One fixed bearing housing is to serve both the tracks and the brush drums of an underwater robot. Heights z run outward from the hydraulic motor's mounting face.

- Motor: SAE A, spigot 82.55 × 6, two M12 bolts 106.4 apart, sealed by a 2 mm O-ring.
- Bearings: a 32008 taper pair, outer rings 68 across, from z = 21.5 to 60.5. A loose ring on the motor's spigot clamps them from below.
- Seal: a metal face seal, 76 outside. Its fixed half needs a seat from z = 66 to 75.
- Rotating skirt: 94 bore, from z = 58 outward.
- Track mounting: a wall with a 92.5 hole, its near face at z = 16.
- Drum mounting: a ring with a 142 bore, its face at z = 4.
- Both mountings have six M8 threads on a 158 circle.
- Load: 6.8 kN radial at z = 55, and 390 Nm of motor torque.
- Gear oil inside, sand and water outside.
- 120 a year.

Everything here is concentric, so I turn it from a sawn 304 blank. The motor's pilot and the bearing seat are cut in one chucking, because the motor's shaft drives the axle directly and any offset would load both.

The flange is 176 across and works from both sides. Its outer face at z = 16 meets the track's wall. A 142 pilot, 4 high, centres it in the drum's ring. Six 9 mm holes take the screws either way. At 390 Nm each screw carries 390 / (0.079 × 6) = 820 N from the torque. On the tracks the belt's pull adds 6800 / 6 = 1130 N, so the worst screw carries up to 1950 N. Even if the joint slipped, that is only 60 MPa across an M8's core of 32.8 mm².

The nose is 92 across, which leaves 8 mm of wall round the seal's seat and 12 round the bearings. At its root the belt's pull makes 6.8 kN × 39 mm = 265 Nm, only 5 MPa. With the 94 skirt over it, a gap of 1 mm forms a labyrinth ahead of the seal.

A 64 bore leaves a 2 mm shoulder for the outer ring. A 2.7 chamfer at the motor's pilot holds the O-ring.

The part in CadQuery (millimetres):

```python
"""Hub housing."""

import math
import cadquery as cq

CLEAR = {3: 3.4, 5: 5.5, 6: 6.6, 8: 9, 10: 11, 16: 17}
PILOT_CHAMFER = 2.7


def polar(radius, angle):
    return (radius * math.cos(math.radians(angle)), radius * math.sin(math.radians(angle)))


def circle_of(count, pcd, start=0):
    return [polar(pcd / 2, start + 360 * k / count) for k in range(count)]


HUB_D = 176
HUB_FLANGE_T = 16
HUB_NOSE_D = 92
HUB_PILOT_D = 142
HUB_PILOT_L = 4
HUB_BOLTS = circle_of(6, 158)
HUB_BEARING, HUB_SEAT, CUP_SET_BACK, CUP_BORE = (40, 68, 48), 17, 4.5, 64  # two taper roller bearings 32008, back to back: their load centres are 39 apart
HUB_SHOULDER = HUB_SEAT + HUB_BEARING[2]
HUB_SEAL, FACE_Z, FACE_GAP = (50, 76, 20), 76, 2  # a metal face seal, where its halves meet, and the gap between their seats
HUB_L = FACE_Z - FACE_GAP / 2
SEAL_FROM = FACE_Z - HUB_SEAL[2] / 2
SPIGOT_D = 82.55
SPIGOT_L = 6
MOTOR_BOLTS = circle_of(2, 106.4, 90)
MOTOR_THREAD = 12
HUB_HOUSING = [(HUB_PILOT_D - 0.1, 0, 0.5), (HUB_PILOT_D - 0.1, HUB_PILOT_L), (HUB_D, HUB_PILOT_L, 1), (HUB_D, HUB_FLANGE_T, 1), (HUB_NOSE_D, HUB_FLANGE_T), (HUB_NOSE_D, HUB_L, 1),
               (HUB_SEAL[1], HUB_L, 1), (HUB_SEAL[1], SEAL_FROM), (CUP_BORE, SEAL_FROM), (CUP_BORE, HUB_SHOULDER - CUP_SET_BACK), (HUB_BEARING[1], HUB_SHOULDER - CUP_SET_BACK),
               (HUB_BEARING[1], SPIGOT_L + 0.5, 1), (SPIGOT_D, SPIGOT_L + 0.5), (SPIGOT_D, 0, PILOT_CHAMFER)]


def chamfered(profile):
    """(radius, z) round a turned section from its corners (diameter, z) or (diameter, z, chamfer)."""
    corners, points = [cq.Vector(p[0] / 2, p[1]) for p in profile], []
    for k, p in enumerate(profile):
        near = [corners[k - 1], corners[(k + 1) % len(profile)]] if len(p) > 2 else []
        points += [corners[k] + (other - corners[k]).normalized() * p[2] for other in near] or [corners[k]]
    return [(p.x, p.y) for p in points]


# threads are cut at their major diameter
result = (
    cq.Workplane("XZ")
    .polyline(chamfered(HUB_HOUSING))
    .close()
    .revolve(360, (0, 0), (0, 1))
    .copyWorkplane(cq.Workplane("XY"))
    .pushPoints(HUB_BOLTS)
    .circle(CLEAR[8] / 2)
    .cutBlind(HUB_FLANGE_T + 1)
    .copyWorkplane(cq.Workplane("XY"))
    .pushPoints(MOTOR_BOLTS)
    .circle(MOTOR_THREAD / 2)
    .cutBlind(HUB_FLANGE_T + 1)
)
```
